This sheet is the ceiling of a walk-through air shower. It ties two side cabinets together over the 800 mm doorways. Datum: booth centre, x across, y along the walk, z up from the ceiling's face.

- M6 bolts from the cabinets: x ±426 and ±624 at y ±474; x ±460 and ±590 at y 0.
- Lifting bosses, 25 across, stand on the four outermost bolts up to z 69.2.
- Cable ports, 50 clear: (±525, ±400).
- Door closer screws M6: x 120 and 205, y ±343 and ±393.
- Lamp: 80 hole at the centre.
- Door locks, 165 x 24, pass up through it at (-210, ±478), and each holds up to 2.7 kN along y.
- A roof cap drops over it, 1298.4 x 998.4 inside, with 69.2 of height.
- Beams and the locks' brackets are fitted from above.
- 300 a year.

A flat sheet would sag over the doorways, and separate lintels would add joints. So I fold the sheet's own edges into lintels: up 69.2 mm and inward 45 mm over each door. The middle stays open from above for beams and the locks' brackets.

The material is 1.2 mm stainless 304, laser-cut and bent. The locks pull in the plane of the sheet, which is nearly a metre deep in that direction.

It measures 997.4 mm over the folds, which leaves 0.5 mm a side under the cap. Across the booth it is 1292.4 mm long, 3 mm short at each end to clear the cap's bent corners.

Cabinet bolts get 8 mm holes to take up the scatter of welded cabinets. The bosses pass through 25.2 mm holes in the upper lips.

The lock slots, 166 x 25, end only 4 mm from the start of the bend. Those two bends need a narrow die, so that its shoulder bears on whole sheet.

The part in CadQuery (millimetres):

```python
"""Ceiling sheet."""

import cadquery as cq

WIDTH = 1300
DEPTH = 1000
PASSAGE = 800
ROOF_H = 70
PLATE = 1.2
LONG_R = 3  # inside radius of the long bends, which are made in a wide die, but for the two beside the lock slots, which need a narrow one
SEAM = 0.2  # gap at a welded edge
CLEAR = {3: 3.4, 4: 4.5, 5: 5.5, 6: 6.6}  # clearance holes
LOOSE = {3: 5, 4: 5, 6: 8}  # wider ones, which take up the scatter of welded and folded work
CAP_T, CAP_PLAY = 0.8, 0.5  # the cap drops over the ceiling sheet
HEADER_H, HEADER_LIP = ROOF_H - CAP_T, 45  # the ceiling sheet is folded up into a channel over each door
EYE_BOSS_D = 25
LAMP_HOLE = 80
CABINET_W = (WIDTH - PASSAGE) / 2
CORNER_BOLT, MIDDLE_BOLT = 26, 60  # from a cabinet's walls to the bolts that hold it to base and roof
MODULE_BOLTS = [(CABINET_W / 2 + s * (CABINET_W / 2 - (CORNER_BOLT if e else MIDDLE_BOLT)), e * (DEPTH / 2 - CORNER_BOLT)) for s in (-1, 1) for e in (-1, 0, 1)]
PORT_X, PORT_Y, PORT_D = CABINET_W / 2, 400, 40  # anchors below; above, the sling that lifts the cabinet and then the cables
PORT_CLEAR = PORT_D + 10  # base and ceiling clear the ports' grommets
SHOE_X = 145
SHOE_Y = 350
SHOE_OFF = (17.5, -18)
SHOE_SCREWS = [(x * 42.5, y * 25) for x in (-1, 1) for y in (-1, 1)]
LOCK_X = -210
LOCK_Y = 478
LOCK_L = 165
LOCK_W = 24
MORTISE_L = LOCK_L + 1
MORTISE_W = LOCK_W + 1
BOTH = (-1, 1)


def holes(d, points, z=0, reach=5):
    """Cutters for upright holes, reach to each side of height z."""
    return cq.Workplane("XY", origin=(0, 0, z)).pushPoints(points).circle(d / 2).extrude(reach, both=True)


def on_both_cabinets(points):
    """Plan points of a cabinet, as they lie in the product."""
    return [(s * (PASSAGE / 2 + x), s * y) for s in (1, -1) for x, y in points]


PORTS = [(PORT_X, s * PORT_Y) for s in BOTH]
EYES = on_both_cabinets([(x, y) for x, y in MODULE_BOLTS if x > PORT_X and y])
SHOE_HOLES = [(SHOE_X + SHOE_OFF[0] + x, e * (SHOE_Y - SHOE_OFF[1] - y)) for e in BOTH for x, y in SHOE_SCREWS]

edge = DEPTH / 2 - CAP_T - CAP_PLAY
length = WIDTH - 2 * (CAP_T + LONG_R)

# the space inside the folds, and the opening between the lips
inside = (
    cq.Workplane("XY", origin=(0, 0, PLATE))
    .box(length + 10, 2 * (edge - PLATE), HEADER_H - 2 * PLATE, centered=(True, True, False))
    .edges("|X")
    .fillet(LONG_R)
)
opening = cq.Workplane("XY", origin=(0, 0, HEADER_H / 2)).box(
    length + 10, 2 * (edge - HEADER_LIP), HEADER_H, centered=(True, True, False)
)

roof = (
    cq.Workplane("XY")
    .box(length, 2 * edge, HEADER_H, centered=(True, True, False))
    .edges("|X")
    .fillet(LONG_R + PLATE)
    .cut(inside)
    .cut(opening)
    .cut(holes(LOOSE[6], on_both_cabinets(MODULE_BOLTS)))
    .cut(holes(EYE_BOSS_D + SEAM, EYES, HEADER_H))
    .cut(holes(PORT_CLEAR, on_both_cabinets(PORTS)))
    .cut(holes(CLEAR[6], SHOE_HOLES))
    .cut(holes(LAMP_HOLE, [(0, 0)]))
    .cut(
        cq.Workplane("XY")
        .pushPoints([(LOCK_X, e * LOCK_Y) for e in BOTH])
        .box(MORTISE_L, MORTISE_W, 4 * PLATE)
    )
)

result = roof
```
